This panel is the face of a delivery robot. It frames the display and head lamps and finishes the curved front.

Heights are from the ground, x from the centre line.
- The body's seat lies 3 mm under the finished skin, which leans back about 45 mm between heights 277 and 490 and curves round at the sides. There the seat ends about 46 mm behind the foremost skin at height 277, and 51 mm behind it at 490.
- The seat is open behind display and lamps: to x = ±122 from height 286.5 to 404, and out to ±163 between 300 and 342. Its lower edge slants from ±122 at 286.5 up to ±163 at 300.
- Four M3 threads, square to the skin: x = ±80 at heights 282 and 408.5.
- Below height 277 another panel follows; a camera panel, 324 x 60 mm, sits at height 444. Show even gaps of about 1 mm.
- Display: frame 198 x 98 mm, centred at 346, leaning 7°. Its four ears are at ±115 across and +34 and -4 up, 12 mm behind the window's seat. A 2 mm pane, 205.6 x 99.6 mm, covers it.
- Two lamps, 19 mm heads on M10 threads: x = ±142, height 321, facing straight ahead.
- Sun, rain, knocks. 200 a year.

The panel needs posts behind, a recess in front and a skin that matches its neighbours, which only moulding gives in one piece. ASA is chosen because it keeps its colour in the sun. The wall is about 3 mm, which fills the body's seat flush and cools evenly. Only at the lower edge of the lamps' flats does it thin to about 2 mm, where the slanting cut of the panel's side edges trims it from behind.

The recess is 208 x 102 mm at its floor, and the flat inside its fillets just takes the pane. A window of 194 x 94 mm in it leaves a ledge all round for glue. The recess widens outward, so the mould releases it.

Each lamp sits on a flat about 24.5 mm wide at the bottom of a scoop. The flat faces ahead although the skin curves away, and a 10.5 mm hole takes the thread.

Four posts with 2.2 mm holes reach back to the display's ears. The body screws stand square to the slanted skin, at an angle to the mould's pull, so their 3.4 mm holes are drilled in a jig afterwards. The posts' holes are cored, as deep as the back of the wall: posts moulded solid would be about 6 mm thick, twice the wall, and draw sink marks into the skin in front of them. The posts lean 7° with the display, as their holes do: in a level post so deep a hole would run off centre and leave under 1 mm above it. Loose mould pieces, each shaping one post and its 2.2 mm hole, are set in by hand and drawn off each moulding along the post, for which post and hole taper slightly. That leaves at most 2 mm of plastic round each hole, two thirds of the wall. Inside corners in the recess have 1.5 mm fillets against cracks from knocks.

CAD program (CadQuery, mm):

```python
"""Fascia."""

import cadquery as cq

SIDES = (1, -1)  # left, right
REAR = 242
WALL_ROWS = [(198, 195, -259, REAR, 125, 96), (302, 195, -250, REAR, 121, 95), (406, 195, -230, REAR, 116, 92), (510, 193, -200, REAR, 109, 87)]
BODY_TOP = 490
CHIN_RISE = 0.55  # the crease of the chin lies higher inside, by this share of the wall
FACE_EDGE = [(-304, 208), (-217, 238, 40), (-152, 506)]  # border of the black face, seen from the side
FACE_WALL, FACE_FILLET, SEAM = 3, 1.5, 1
BAND_TOP = 277
DISPLAY_W, DISPLAY_H, DISPLAY_LEAN = 208, 102, 7
DISPLAY = cq.Location((0, -229, 346), (90 - DISPLAY_LEAN, 0, 0))  # floor of its recess
DISPLAY_EARS, DISPLAY_EAR_DEPTH = [(side * 115, v) for side in SIDES for v in (34, -4)], 12
LAMP_X, LAMP_Y, LAMP_Z = 142, -203, 321
SCOOP_FILLET = 0.8  # behind the lamp scoops, clear of the edge of the body's opening
STRIP_W, STRIP_H, STRIP_Z = 324, 60, 444
FASCIA_SCREWS = [(side * 80, z) for side in SIDES for z in (282, 408.5)]
TRACK = 388


def outline(points, place):
    """A polygon; a third number rounds that corner."""
    face = cq.Face.makeFromWires(cq.Wire.makePolygon([cq.Vector(p[0], p[1], 0) for p in points], close=True))
    for x, y, radius in (p for p in points if len(p) == 3):
        corner = min(face.Vertices(), key=lambda v: (v.Center() - cq.Vector(x, y, 0)).Length)
        face = face.fillet2D(radius, [corner])
    return face.moved(place).outerWire()


def both_halves(half):
    return [*half, *((-p[0], *p[1:]) for p in reversed(half))]


def disc(x, y, diameter, place):
    return cq.Wire.makeCircle(diameter / 2, cq.Vector(x, y, 0), cq.Vector(0, 0, 1)).moved(place)


def pad(width, height, radius, place):
    return outline(both_halves([(width / 2, -height / 2, radius), (width / 2, height / 2, radius)]), place)


def level(z):
    return cq.Location((0, 0, z))


def front(y):
    """Sketch plane (x, z) at y, looking forward."""
    return cq.Location((0, y, 0), (90, 0, 0))


def plan(row, inset=0, rise=0):
    """The outline of a row, set in all round."""
    z, half, nose, tail, nose_r, tail_r = row
    return outline(both_halves([(half - inset, nose + inset, nose_r - inset), (half - inset, tail - inset, tail_r - inset)]), level(z + rise))


def walls(inset):
    """The body above its chin, so far under the skin."""
    return cq.Solid.makeLoft([plan(row, inset, CHIN_RISE * inset * (row is WALL_ROWS[0])) for row in WALL_ROWS])


def on_face(x, z):
    """The place on the front skin at x, z, with its z axis pointing out."""
    skin = walls(0)
    line = cq.Edge.makeLine(cq.Vector(x, -TRACK, z), cq.Vector(x, 0, z))
    point = min((v.Center() for v in line.intersect(skin).Vertices()), key=lambda p: p.y)
    normal = skin.facesIntersectedByLine((x, -TRACK, z), (0, 1, 0))[0].normalAt(point)
    return cq.Plane(point, cq.Vector(0, 0, 1).cross(normal), normal)


def face_zone(grow):
    """All that lies ahead of the border of the black face."""
    border = outline([*FACE_EDGE, (FACE_EDGE[0][0], FACE_EDGE[-1][1])], cq.Plane.named("YZ").location)
    return (
        cq.Workplane("YZ")
        .newObject(border.offset2D(grow, "intersection"))
        .toPending()
        .extrude(TRACK / 2 + 20, both=True)
    )


def fascia_form(inset):
    """The fascia's face with its display recess and lamp scoops, so far under the skin."""
    lofts = [[pad(DISPLAY_W + 2 * grow, DISPLAY_H + 2 * grow, 5 + grow, DISPLAY * level(depth))
              for depth, grow in ((-inset, 0.7 * inset), (24, 7 + inset))]]
    for side in SIDES:
        lofts.append([disc(side * LAMP_X, LAMP_Z, 27 + 1.6 * inset, front(LAMP_Y + inset)),
                      disc(side * (LAMP_X - 2), LAMP_Z - 9, 54 + 2 * inset, front(LAMP_Y - 50))])
    hollows = [cq.Workplane(obj=cq.Solid.makeLoft(wires)) for wires in lofts]
    if not inset:
        hollows = [hollow.faces(">Y").edges().fillet(FACE_FILLET) for hollow in hollows]

    body = walls(inset)
    form = cq.Workplane(obj=body)
    for hollow in hollows:
        form = form.cut(hollow)

    if inset == FACE_WALL:  # where the hollows meet the back of the wall
        wall_skin = body.Shells()[0]
        hollow_skins = [hollow.val().Shells()[0] for hollow in hollows]

        def is_corner(edge):
            middle = cq.Vertex.makeVertex(*edge.positionAt(0.5).toTuple())
            return middle.distance(wall_skin) < 0.01 and any(middle.distance(skin) < 0.01 for skin in hollow_skins)

        form = form.edges().filter(lambda e: not e.IsClosed() and is_corner(e)).fillet(FACE_FILLET)
        form = form.edges().filter(lambda e: e.IsClosed() and is_corner(e)).fillet(SCOOP_FILLET)
    return form


def strip_zone(grow):
    return cq.Workplane(obj=cq.Solid.makeLoft([
        outline(both_halves([(STRIP_W / 2 + grow + flare, STRIP_Z - STRIP_H / 2 - grow, 8), (STRIP_W / 2 + grow + flare - 3, STRIP_Z + STRIP_H / 2 + grow, 8)]), front(y))
        for y, flare in ((-150, -6), (-260, 16))]))


def display_posts():
    """Posts from the back of the wall to the display's ears, cored to the wall. They lean with the display, and taper to leave their loose mould pieces."""
    post = cq.Solid.makeCone(2.9, 3.1, 25).cut(cq.Solid.makeCone(1.1, 1, 25))
    posts = cq.Compound.makeCompound([post.moved(DISPLAY * cq.Location((x, v, -DISPLAY_EAR_DEPTH))) for x, v in DISPLAY_EARS])
    return cq.Workplane(obj=posts).intersect(cq.Workplane(obj=walls(FACE_WALL * 0.7)))


def fascia_moulding():
    height = (
        cq.Workplane("XY", origin=(0, 0, BAND_TOP + SEAM / 2))
        .rect(2 * TRACK, 2 * TRACK)
        .extrude(BODY_TOP - BAND_TOP - SEAM)
    )
    window = cq.Solid.extrudeLinear(
        pad(DISPLAY_W - 14, DISPLAY_H - 8, 3, DISPLAY * level(1)), [], cq.Vector(0, FACE_WALL + 2, 0)
    )
    lamp_holes = (
        cq.Workplane("XZ", origin=(0, LAMP_Y, 0))
        .pushPoints([(side * LAMP_X, LAMP_Z) for side in SIDES])
        .circle(10.5 / 2)
        .extrude(-FACE_WALL)
    )
    return (
        fascia_form(0)
        .intersect(face_zone(-SEAM))
        .cut(fascia_form(FACE_WALL))
        .intersect(height)
        .cut(strip_zone(SEAM))
        .cut(cq.Workplane(obj=window))
        .cut(lamp_holes)
        .union(display_posts())  # the wall closes their holes in front
    )


part = fascia_moulding()
for spot in FASCIA_SCREWS:  # drilled in a jig
    part = part.cut(cq.Workplane(on_face(*spot)).circle(1.7).extrude(4, both=True))

result = part
```
